A torch tilts on an 18 mm brass journal in a steel bracket. Your part clamps the journal from below, dry, when a hand knob above pulls on its M6 stud. With 1.5 N m on the knob, about 1.25 kN in the stud, the journal must hold 5 N m.

Datum: the journal's axis; y across it, z up, in mm.
- Stud: upright at y −13.5, in the middle of the pocket's width.
- Pivot: a 5 mm pin fixed in the bracket, parallel to the journal, at y 9, z −11.5.
- Pocket in the bracket: 12.2 wide along the journal, y −20.5 to 14.8, roof at z −5.4, open below.
- The bracket's underside is at z −16; stay within it.

300 a year, beside a welding arc.

The pin and the stud make this part a lever. The stud pulls 22.5 mm from the pin. If the hollow bore at its lowest point, 9 mm from the pin, 1.25 kN would become 3.1 kN on the journal. But the pin lies low, so the swing carries the hollow's axis more sideways than up, and an 18 mm hollow, the journal's own size, would bear high on the stud's side. There the force would pass about 14.6 mm from the pin and be only 1.9 kN. The bracket's bore answers with as much. At 0.125 friction, 2 x 1.9 kN x 9 mm would hold 4.3 N m and miss the 5 N m by 0.7.

So the hollow is 19 mm in diameter, about an axis at z 0.5, which keeps its floor at z −9. It bears near its lowest point, about 10.4 mm from the pin, and 2.7 kN hold 6 N m.

The shoe is milled from S355, 12 mm wide, 31.3 long and 10 high. Its top at z −6 stays 0.6 mm under the pocket's roof, so the force goes into the journal. The 19 mm hollow is an arc of about 94 degrees. It is cut in the same set-up as the 5.03 mm pin hole, because their distance sets the fit.

Under the hollow 7 mm of steel remain. There 1.25 kN x 13.5 mm give at most 172 MPa, about half the yield strength. The stud's M6 thread runs through all 10 mm. The shoe is blackened.

The part in OpenSCAD (millimetres):

```openscad
// Lock shoe. Its x and y are the bracket's y and z, whose origin lies on the stud's axis, 9 above the journal's. Its z runs along the journal.

$fn = 96;
eps = 0.01;

ANGLE_Z = [-25, 15.5];
// y and z in the bracket
JOURNAL_D = 18;
JOURNAL_AT = [13.5, -9];
SHOE_PIN = [22.5, -20.5];
HOLLOW_D = 19;  // wider than the journal, so that it bears near its floor and not high on the stud's side
SHOE_W = 12;
SHOE_Y = [-5, 26.3];
SHOE_TOP = -15;
SHOE_R = 1;  // corner radius
PIN_D = 5.03;  // reamed
PIN_LEAD = 0.3;  // chamfer at the mouth
STUD_D = 6;  // tapped

// Draws a rectangle that spans these ranges.
module between(x, y, radius = 0) {
    offset(r = radius)
        translate([x[0] + radius, y[0] + radius])
            square([x[1] - x[0] - 2 * radius, y[1] - y[0] - 2 * radius]);
}

module profile() {
    difference() {
        between(SHOE_Y, [ANGLE_Z[0], SHOE_TOP], SHOE_R);
        translate([JOURNAL_AT[0], JOURNAL_AT[1] + (HOLLOW_D - JOURNAL_D) / 2])  // its floor lies level with the journal's underside
            circle(d = HOLLOW_D);
    }
}

module pin_hole() {
    translate([SHOE_PIN[0], SHOE_PIN[1], -eps])
        cylinder(d = PIN_D, h = SHOE_W + 2 * eps);
    translate([SHOE_PIN[0], SHOE_PIN[1], SHOE_W - PIN_LEAD])
        cylinder(r1 = PIN_D / 2, r2 = PIN_D / 2 + PIN_LEAD + eps, h = PIN_LEAD + eps);
}

module lock_stud_hole() {
    translate([0, ANGLE_Z[0] - eps, SHOE_W / 2])
        rotate([-90, 0, 0])
            cylinder(d = STUD_D, h = SHOE_TOP - ANGLE_Z[0] + 2 * eps);
}

difference() {
    linear_extrude(height = SHOE_W)
        profile();
    pin_hole();
    lock_stud_hole();
}
```
